Each wheel arm of a serving robot swings by up to 4 degrees either way on a 10 mm pin, and this block holds the pin 17 mm above the steel floor plate. The arm is 38 mm wide over its bushes' flanges and reaches 11 mm below the pin's axis. Measured from that axis, the plate has M5 threads 24 mm to either side, at 9 mm behind and 37 mm ahead, and two 5 m6 dowels 24 mm to either side, 14 mm ahead, which stand 7 mm proud; their distance scatters by ±0.08 mm. Behind, the plate ends 15 mm from the axis, where a castor swings. The plate hangs on the pin by this block, so the pin pushes the block upward, off the plate, with 300 N. The block also takes 120 N fore and aft and 11 N m of sideways tilt, as the drive wheel stands 75 mm outboard of the arm's middle, with knocks of perhaps 1,000 N at door sills, whose tilt grows in step; 600 a year.

A fork holds the pin at both ends, so the arm can't bend it sideways. I mill it from 6061-T6, 58 x 56 x 30 mm. The slot is 38.4 mm wide, 0.2 mm a side over the flanges, and leaves cheeks of 9.8 mm. A knock's tilt is 11 x 1,000 / 300 = 37 N m. With that over 48 mm, it presses (500 + 770) / (10 x 9.8) = 13 MPa into one bore, which is little for this alloy.

The bore lies 14 mm behind the block's middle. The block then ends 14 mm behind the axis, still on the plate and clear of the castor. The 4 mm base leaves the arm 2 mm when level.

Two round dowel holes would bind with that scatter. One is 5 H7 and places the block. The other is a slot, 6 x 5.04 mm, that points at the first and only aims it, with 0.49 mm of room either way.

The tight spot is the 1.25 mm wall between the bore and the rear screw holes.

CAD program (CadQuery, mm):

```python
"""Pivot block. A fork on two dowels of the floor plate: a 5 H7 hole places it, a slot aims it. The pin's bore is 10 H7.

The origin lies in the middle of the underside, 14 ahead of the pin's axis and 17 below it; +y is ahead.
"""

import cadquery as cq

CLEAR = {3: 3.4, 4: 4.5, 5: 5.5, 6: 6.6, 8: 9}
HEAVY_T = 5  # floor plate
FLOOR_Z = 33
FLOOR_TOP = FLOOR_Z + HEAVY_T
PIVOT_Z = 55
ARM_T = 36
PIN_D = 10
BLOCK, BLOCK_BASE, BLOCK_PLAY = (58, 56, 30), 4, 0.2
BLOCK_AHEAD, BLOCK_SCREW, BLOCK_DOWEL = 14, (24, 23), (5, 12)  # a block's middle lies ahead of its pin, clear of the rear castor's swing
DOWEL_SLOT, DOWEL_SLOT_PLAY, DOWEL_SLOT_DEPTH = 6, 0.04, 8  # a block's second dowel stands in a slot that points at the first
LEAD_IN = 0.5
BUSH_T = 1  # flange thickness
UP = (True, True, False)


def four(x, y):
    return [(-x, -y), (x, -y), (-x, y), (x, y)]


BLOCK_DOWELS = [(side * BLOCK_SCREW[0], 0) for side in (-1, 1)]
BLOCK_SLOT, PIN_Z = ARM_T + 2 * (BUSH_T + BLOCK_PLAY), PIVOT_Z - FLOOR_TOP


def dowel_slot():
    return (
        cq.Workplane("XY")
        .pushPoints([BLOCK_DOWELS[1]])
        .slot2D(DOWEL_SLOT, BLOCK_DOWEL[0] + DOWEL_SLOT_PLAY)
        .extrude(DOWEL_SLOT_DEPTH)
    )


slot_x, slot_y = BLOCK_DOWELS[1]
slot_mouth = cq.selectors.BoxSelector(
    (slot_x - DOWEL_SLOT / 2 - 1, slot_y - DOWEL_SLOT / 2 - 1, -0.1),
    (slot_x + DOWEL_SLOT / 2 + 1, slot_y + DOWEL_SLOT / 2 + 1, 0.1),
)

block = (
    cq.Workplane("XY")
    .box(*BLOCK, centered=UP)
    .edges("|Z")
    .fillet(2)
    .cut(cq.Workplane("XY", origin=(0, 0, BLOCK_BASE)).box(BLOCK_SLOT, BLOCK[1], BLOCK[2], centered=UP))
)
block = block.faces(">Z").edges("|Y").edges("<<X[1] or >>X[1]").chamfer(LEAD_IN)
block = block.faces("<Z").workplane(origin=(0, 0, 0)).pushPoints(four(*BLOCK_SCREW)).hole(CLEAR[5])
block = (
    block.faces("<Z")
    .workplane(origin=(*BLOCK_DOWELS[0], 0))
    .cskHole(BLOCK_DOWEL[0], BLOCK_DOWEL[0] + 2 * LEAD_IN, 90)
)
block = block.cut(dowel_slot()).edges(slot_mouth).chamfer(LEAD_IN)
block = (
    block.faces("<X")
    .workplane(origin=(-BLOCK[0] / 2, -BLOCK_AHEAD, PIN_Z))
    .cskHole(PIN_D, PIN_D + 2 * LEAD_IN, 90)
)

result = block
```
